- Closes a service opening in the skin of a welding head, over the plugs of a circuit board.
- The opening is 86 mm wide and 36 mm high with 4 mm corners, in a flat vertical skin 1.5 mm thick.
- The skin has two M5 threads, 8 mm below the opening's lower edge. They lie 56 and 73 mm from its left end.
- Behind the skin, screw tips may stand 5 mm proud before they meet the board.
- The lid must keep spatter and dust off the board. No pressure, no seal.
- The head is carried by a fast arm, so the lid should be light and must not rattle loose.
- It is opened for service only, by hand and with one key.
- 60 a year.

Nothing presses on this lid, so a flat sheet that laps the opening is enough. It is 1.5 mm 5052 aluminium, laser-cut, tumbled and powder coated, and weighs about 22 g.

At 98 x 56 mm it laps the opening by 6 mm at the top and sides. That keeps spatter from flying straight in. Below it laps by 14 mm, because there it has to cover the two threads 8 mm under the opening and still leave metal under the screws.

Two holes of 5.5 mm take M5 button heads. With so little mass, one fastened edge holds the lid, and the fitter has only two screws to undo. The screws are 6 mm long, so their tips stay clear of the board. They go in with medium-strength thread locker, fresh at each service, so that the arm's shaking does not loosen them and the key still undoes them. Corners of 3 mm radius spare the fingers and the coating. The upper edge merely lies against the skin, which is enough where no seal is asked for.

CAD program (CadQuery, mm):

```python
"""Hatch. Seen from outside, the opening's lower left corner is at x = -60, z = 15; the skin's outer face is y = -105, and outward is -y."""

import cadquery as cq

CLEAR = {3: 3.4, 4: 4.5, 5: 5.5, 6: 6.6, 8: 9, 10: 11, 12: 13.5, 16: 17.5, 20: 22}
SKIN = 1.5
SKIN_HALF = 105
HATCH_X = (-66, 32)
HATCH_Z = (1, 57)
HATCH_BOLTS = [(x, HATCH_Z[0] + 6) for x in (-4, 13)]

result = (
    cq.Workplane("XZ", origin=(0, -SKIN_HALF, 0))
    .center(sum(HATCH_X) / 2, sum(HATCH_Z) / 2)
    .rect(HATCH_X[1] - HATCH_X[0], HATCH_Z[1] - HATCH_Z[0])
    .extrude(SKIN)
    .edges("|Y")
    .fillet(3)
    .faces("<Y")
    .workplane(origin=(0, -SKIN_HALF - SKIN, 0))
    .pushPoints(HATCH_BOLTS)
    .hole(CLEAR[5])
)
```
